Tightened by two fingers, this nut draws a burette's tapered stopcock plug into its bore and then turns with it. Distances count from the burette's upright axis: the plug's M8 x 1.25 thread ends at 30.3 mm, and an O-ring 8 x 4, squeezed by 0.5 mm to give 60 N, has its outer face at 20 mm. The fingers come in through a 27 mm hole in the hood at 31 mm, which is closed by a cover whose inner face is at 31.7 mm. The nut is loosened each time before the unit is steamed at 121 °C, may be splashed with ethanol, dilute acid or alkali, and is needed 3,000 times a year.

The nut has to be worked without a tool, deep in a 27 mm hole. Two wings, 22 mm across and 2.8 mm thick, run along its whole length. They turn clear of the hole and can be gripped near its mouth. For 60 N the M8 thread, PP on slippery PTFE, needs roughly 0.1 x 60 x 8 = 48 N mm. The flange also rubs on the O-ring at 6 mm radius, and with a friction of about 0.7 for dry rubber that adds 0.7 x 60 x 6 = 252 N mm. The fingers press about 17 mm apart, midway between hub and wing tips, so the 300 N mm take about 18 N on each wing, which two fingers can give.

The O-ring is 12 mm across at its centre line, just as wide as the nut's hub. A 16 mm flange, 2 mm thick, therefore covers it fully. Squeezing it by 0.5 mm takes 0.4 of a turn, so the pull is easy to set.

The nut is 11.2 mm long and ends 0.5 mm short of the cover. About eight turns of thread share the 60 N.

It is moulded in PP on an unscrewing core. PP bears the splashes and the steam, and 2 mm of wall round the thread is close to the wings' thickness, so it cools evenly.

The part in FreeCAD (millimetres):

```python
"""Cock nut. z = 0 is the flange's face on the O-ring, 20 mm from the burette's axis; z points outward, to the cover."""

from math import radians, tan
import FreeCAD as App
import Part
from FreeCAD import Vector

WALL = 2
DRAFT = 0.8
COCK_M = 8
COCK_NUT_L = 11.2
COCK_WINGS = 22
WASHER_D = 16


def rod(d, start, end, draft=0.0):
    """A round post or bore from start to end, which widens by the draft."""
    way = Vector(end) - Vector(start)
    if draft:
        return Part.makeCone(d / 2, d / 2 + way.Length * tan(radians(draft)), way.Length, Vector(start), way)
    return Part.makeCylinder(d / 2, way.Length, Vector(start), way)


# wings for the fingers
r = 2.8 / 2
r_top = r - COCK_NUT_L * tan(radians(DRAFT))
x = COCK_WINGS / 2 - r
section = Part.makePolygon([
    Vector(-x, -r, 0),
    Vector(-x, r, 0),
    Vector(-x, r_top, COCK_NUT_L),
    Vector(-x, -r_top, COCK_NUT_L),
    Vector(-x, -r, 0),
])
web = Part.Face(section).extrude(Vector(2 * x, 0, 0))
tip = Part.makeCone(r, r_top, COCK_NUT_L, Vector(0, 0, 0), Vector(0, 0, 1), 180)
right = tip.rotated(Vector(0, 0, 0), Vector(0, 0, 1), -90).translated(Vector(x, 0, 0))
left = tip.rotated(Vector(0, 0, 0), Vector(0, 0, 1), 90).translated(Vector(-x, 0, 0))
wings = web.multiFuse([right, left]).removeSplitter()

nut = wings.multiFuse([
    rod(COCK_M + 2 * WALL, (0, 0, 0), (0, 0, COCK_NUT_L), -DRAFT),
    rod(WASHER_D, (0, 0, 0), (0, 0, WALL), -DRAFT),
]).removeSplitter()
nut = nut.cut(rod(COCK_M, (0, 0, 0), (0, 0, COCK_NUT_L)))

result = nut.removeSplitter()
Part.show(result)
```
